In a three-axis drone camera, this piece joins the pan motor above to the roll motor behind. Origin: the middle of the camera head, y aft, z up.

Both motors are 22 x 8 mm, with three M2 threads on a 12 mm circle and 5 mm bores. The pan motor turns us; its lower face is at z 36. The roll motor's fixed back is at y 40.5. A flat lead, 3.1 x 0.7 mm, runs from bore to bore and must be laid in from outside.

Fixed parts above start at z 42. A fixed dog hangs to z 38.7 at radii 12 to 15. A loose stop ring, radii 15.5 to 16.8, lies round it on us, and its ends need a stop 14° each side of aft.

The yoke's back is at y 32.5. Its dog, radii 11.6 to 13, 3 mm long and 18° wide, points down and must stop at 48° each way. The head sweeps a radius of 32.2. A wall stands at y 49.5.

Load: 13 N at the head. 100 a year.

The arm has to leave the head's whole sweep free, so it starts as a disc above, slopes aft and comes down behind. I sinter it in PA12 on its side, which puts the bend within the layers.

The disc is 37.5 mm across with its underside at z 34, 1.8 mm clear of the head. Its bowl, 34.1 mm wide on a 2 mm floor, holds the stop ring, and a rib 14° each side of aft ends the ring's travel.

The upright is 25 mm wide and 5.5 mm thick. Bending is 13 x 40.75 = 530 N mm; leaving out the groove's 4 mm of width, that is 5 MPa. Its back at y 43.5 passes the wall with about 4 mm to spare.

A 26 mm boss surrounds the roll motor. A slot in its lower rim, 57° each side, lets the yoke's dog travel 48°. The lead lies in an open groove.

CAD program (CadQuery, mm):

```python
"""Pan arm."""

import math
import cadquery as cq

ROLL_RANGE = 45
OVERRUN = 3  # the gimbal's stops lie so far beyond its ranges
HEAD_Z = 49.5
GIMBAL_MOTOR, GIMBAL_PCD, GIMBAL_BORE, GIMBAL_WALL = (22, 8), 12, 5, 2
STATOR_SEAT, STATOR_L, ROTOR_ROOM = GIMBAL_MOTOR[0] + 0.5, 3, GIMBAL_MOTOR[0] + 1.2
PAN_D, PAN_BORE, PAN_Z, PAN_ARM_W, LEAD_W = 37.5, 34.1, (83.5, 90.9), 25, 4
PAN_RING = (15.5, 16.8)
PAN_RIB_ANGLE = 14
ROLL_DOG, ROLL_DOG_L, ROLL_DOG_ANGLE = (ROTOR_ROOM / 2, GIMBAL_MOTOR[0] / 2 + 2), 3, 9
YOKE_Y = (28, 32.5)
ROLL_BACK = YOKE_Y[1] + GIMBAL_MOTOR[1]


def sin(angle):
    return math.sin(math.radians(angle))


def cos(angle):
    return math.cos(math.radians(angle))


def polar(pcd, angles):
    return [(pcd / 2 * cos(a), pcd / 2 * sin(a)) for a in angles]


GIMBAL_SCREWS = polar(GIMBAL_PCD, (30, 150, 270))


def sector(plan, radii, middle, half):
    """A piece of a ring, which reaches half to each side of the angle middle."""
    angles = (middle - half, middle, middle + half)
    inner, outer = polar(2 * radii[0], angles), polar(2 * radii[1], angles)
    return (
        plan.moveTo(*inner[0])
        .threePointArc(inner[1], inner[2])
        .lineTo(*outer[2])
        .threePointArc(outer[1], outer[0])
        .close()
    )


def countersinks(plane, above):
    """For ISO 10642 M2 screws whose heads lie at the plane."""
    screw = (
        cq.Workplane("XZ")
        .polyline([(0, above), (2.24, above), (2.24, 0), (1.1, -1.14), (1.1, -GIMBAL_WALL - 0.1), (0, -GIMBAL_WALL - 0.1)])
        .close()
        .revolve(360, (0, 0), (0, 1))
        .val()
    )
    return cq.Workplane(plane).pushPoints(GIMBAL_SCREWS).eachpoint(lambda loc: screw.moved(loc), useLocalCoordinates=True)


low, high, back = PAN_Z[0] - HEAD_Z, PAN_Z[1] - HEAD_Z, ROLL_BACK + 3

part = (
    cq.Workplane("XZ")
    .polyline([(0, low), (PAN_D / 2 - 1, low), (PAN_D / 2, low + 1), (PAN_D / 2, high - 0.5), (PAN_D / 2 - 0.5, high), (0, high)])
    .close()
    .revolve(360, (0, 0), (0, 1))
)
arm = (
    cq.Workplane("YZ")
    .polyline([(10, low), (25, low), (back - 5.5, 22), (back - 5.5, 0), (back, 0), (back, 24), (27, high - 2), (10, high - 2)])
    .close()
    .extrude(PAN_ARM_W / 2, both=True)
)
roll_boss = (
    cq.Workplane("XZ", origin=(0, back, 0))
    .circle((GIMBAL_MOTOR[0] + 4) / 2)
    .extrude(back - YOKE_Y[1] - 0.6)
)
part = part.union(arm).union(roll_boss)

pan_floor = cq.Workplane("XY", origin=(0, 0, low + GIMBAL_WALL))
pan_depth = high - low - GIMBAL_WALL
part = part.cut(pan_floor.circle(PAN_BORE / 2).extrude(pan_depth))
part = part.union(sector(pan_floor, (PAN_RING[0], PAN_BORE / 2 + 0.5), 90, PAN_RIB_ANGLE).extrude(pan_depth))  # ends the pan stop's travel

# A seat for the stator, which opens out round the rotor
seat, room = STATOR_SEAT / 2, ROTOR_ROOM / 2
motor_room = (
    cq.Workplane("XY")
    .polyline([
        (0, ROLL_BACK),
        (seat, ROLL_BACK),
        (seat, ROLL_BACK - STATOR_L + 0.6),
        (room, ROLL_BACK - STATOR_L),
        (room, YOKE_Y[1]),
        (0, YOKE_Y[1]),
    ])
    .close()
    .revolve(360, (0, 0), (0, 1))
)
part = part.cut(motor_room)

roll_stop = sector(
    cq.Workplane("XZ", origin=(0, YOKE_Y[1], 0)),
    (ROLL_DOG[0] - 1, ROLL_DOG[1] + 1),
    270,
    ROLL_RANGE + OVERRUN + ROLL_DOG_ANGLE,
).extrude(-(ROLL_DOG_L + 0.5))
part = part.cut(roll_stop)  # ends the roll

pan_screws = cq.Plane(origin=(0, 0, low), xDir=(-1, 0, 0), normal=(0, 0, -1))
roll_screws = cq.Plane(origin=(0, ROLL_BACK + GIMBAL_WALL, 0), xDir=(-1, 0, 0), normal=(0, 1, 0))
for plane in (pan_screws, roll_screws):
    part = part.cut(countersinks(plane, 1.5))

# Open groove that the flat lead is laid in
groove = (
    cq.Workplane("YZ")
    .polyline([(-1.5, low + 1), (29.6, low + 1), (back - 1.3, 23.3), (back - 1.3, 0), (back + 2, 0), (back + 2, high + 1), (-1.5, high + 1)])
    .close()
    .extrude(LEAD_W / 2, both=True)
)
part = part.cut(groove)
part = part.cut(cq.Workplane("XZ", origin=(0, back, 0)).circle(GIMBAL_BORE / 2).extrude(back - ROLL_BACK))

result = part
```
